Children join two flat pieces of a toy's leg frame with this fastener, and pull it out again to rebuild.
- Datum: inner face of the first piece, where the fastener enters.
- The hole is 3.0 mm in diameter. It grips from 0 to 1.75 mm and from 3.15 to 4.15 mm, and is 4 mm wide between.
- Beyond 4.15 mm it opens into a recess 4 mm across that ends at 5 mm.
- A leg sweeps past at 10.7 mm.
- Inside, there is room for a head up to 5.5 mm across and 9 mm long, to be held by the fingers.
- Load across the joint: up to 22 N.
- At most 15 N to push in or pull out, no tools, many times over.
- 800,000 are needed each year.

Repeated snapping by hand calls for a springy, slippery plastic, so the pin is moulded in acetal. Its shank is 3 mm and solid across the joint. A springy tongue at its far end catches just beyond 4.15 mm, where the hole opens into the recess.

The tongue is rooted near the pin's tip and points back toward the head, so its slit, 0.5 mm wide, starts only at 3.6 mm. It is 0.75 mm thick and carries a barb 0.2 mm high, 3 mm from its root. The tongue's outer side is round, so its outermost fibre lies 0.44 mm from the neutral axis, and passing the hole strains it by 3 × 0.44 × 0.2 / 3² = 2.9 %; acetal stands about 3 % in frequent snapping, so hardly any margin is left. With a second moment of area of about 0.053 mm⁴ and a modulus of 2,700 MPa, that takes 3 × 2,700 × 0.053 × 0.2 / 3³ = 3.2 N sideways, or some 5 N along the pin, well within the 15 N. The barb is only 1.2 mm wide and sloped on both sides, so the pin comes out as well as in. The shank has 0.05 mm of play in the hole.

A plain split tip, with two prongs 0.9 mm thick, needs a slit through both pieces to be springy enough, and the pin can turn. Square to such a slit, the second piece presses on one prong alone, from 3.15 mm on, while the slit ends at 0.2 mm: 22 × 2.95 = 65 N mm on a section modulus of about 0.19 mm³ gives 340 MPa, and acetal yields at about 65 MPa. That misses the load about fivefold, so the shank stays solid up to 3.6 mm. Its 6.8 mm² carry 22 N at 3.2 MPa in shear, whichever way the pin is turned. In bending, even with the lever taken from the inner face, 22 × 3.6 = 79 N mm on 2.5 mm³ gives 32 MPa, about half the yield. On the tongue's side the second piece bears on the shank from 3.15 to 3.6 mm, at 22 / (2.95 × 0.45) = 17 MPa.

The price is a longer tip. It ends at 8.5 mm, 3.5 mm outside the second piece and 2.2 mm short of the leg. Beside the tongue its core is 1.65 mm thick, and a sideways knock of some 10 N on the very end can bend it: 10 × 4.9 = 49 N mm on about 0.78 mm³ gives 63 MPa.

The head is 4 mm across and 5.2 mm long, enough for two fingertips, with a shallow waist. The pin lies lengthways in the parting of a plain two-part tool.

The model, in OpenSCAD:

```openscad
// Rail pin.

$fn = 96;

BEAM_T = 5;
HOLE_D = 3;
SLIP = 0.05;
BARB = 0.2;  // the barb is narrow and ramped both ways, so that the pin goes in and out by hand
BARB_W = 1.2;
TONGUE_L = 3;  // from the barb to the tongue's root
TIP_L = 0.95;  // and from there to the pin's tip
PIN_SLIT = 0.5;  // the slit that frees the tongue
PIN_SLIT_X = 0.2;  // its distance from the pin's axis
LEAD_IN = 0.3;
ROD_D = 4;
RAIL_PIN_HEAD_L = 5.2;
TAB_CBORE = 0.7;
RAIL_PIN_WAIST = [3.5, 0.7, 3.7];  // across, from and to
eps = 0.01;

// A polygon with all its corners, inner and outer, rounded.
module outline(points, radius) {
    offset(r = radius) offset(delta = -radius)
        offset(r = -radius) offset(delta = radius)
            polygon(points);
}

// A profile of [radius, z] revolved about z.
module turned(profile) {
    rotate_extrude() polygon(profile);
}

// A shank from z0, solid across the joint so that it bears load from any side. A tongue, rooted at the tip, points back and springs out behind a hole that ends at catch.
module snap_shank(z0, catch) {
    r = HOLE_D / 2;
    solid = (HOLE_D - SLIP) / 2;
    slim = HOLE_D / 2 - 0.05;
    free = catch - 0.1;  // the tongue's free end
    crest = catch + BARB + 0.15;  // the far edge of its barb's crest
    start = free - PIN_SLIT;
    root = crest + TONGUE_L;
    tip = root + TIP_L;
    // the slit runs up behind the tongue, and out to the side below its free end
    near = PIN_SLIT_X;
    far = PIN_SLIT_X + PIN_SLIT;

    difference() {
        union() {
            turned([
                [0, z0], [solid, z0], [solid, start + 0.1], [slim, start + 0.2],
                [slim, tip - LEAD_IN], [slim - LEAD_IN, tip], [0, tip]
            ]);
            intersection() {
                turned([
                    [0, catch - 0.2], [r - 0.2, catch - 0.2], [r + BARB, catch + BARB],
                    [r + BARB, crest], [r - 0.2, crest + 0.9], [0, crest + 0.9]
                ]);
                translate([1, -BARB_W / 2, z0])
                    cube([ROD_D - 1, BARB_W, tip - z0]);
            }
        }
        rotate([90, 0, 0])
            linear_extrude(2 * ROD_D, center = true)
                outline([
                    [near, start], [ROD_D, start], [ROD_D, free],
                    [far, free], [far, root], [near, root]
                ], 0.2);
    }
}

RAIL_CATCH = BEAM_T - TAB_CBORE - LEAD_IN / 2 + 0.05;  // from the first piece's inner face to just past the end of the second piece's grip

r = ROD_D / 2;
waist = RAIL_PIN_WAIST[0];
start = RAIL_PIN_WAIST[1];
end = RAIL_PIN_WAIST[2];

union() {
    turned([
        [0, -RAIL_PIN_HEAD_L], [r - LEAD_IN, -RAIL_PIN_HEAD_L], [r, LEAD_IN - RAIL_PIN_HEAD_L],
        [r, -end], [waist / 2, 0.1 - end], [waist / 2, -start - LEAD_IN], [r, -start],
        [r, 0], [0, 0]
    ]);
    snap_shank(-eps, RAIL_CATCH);
}
```
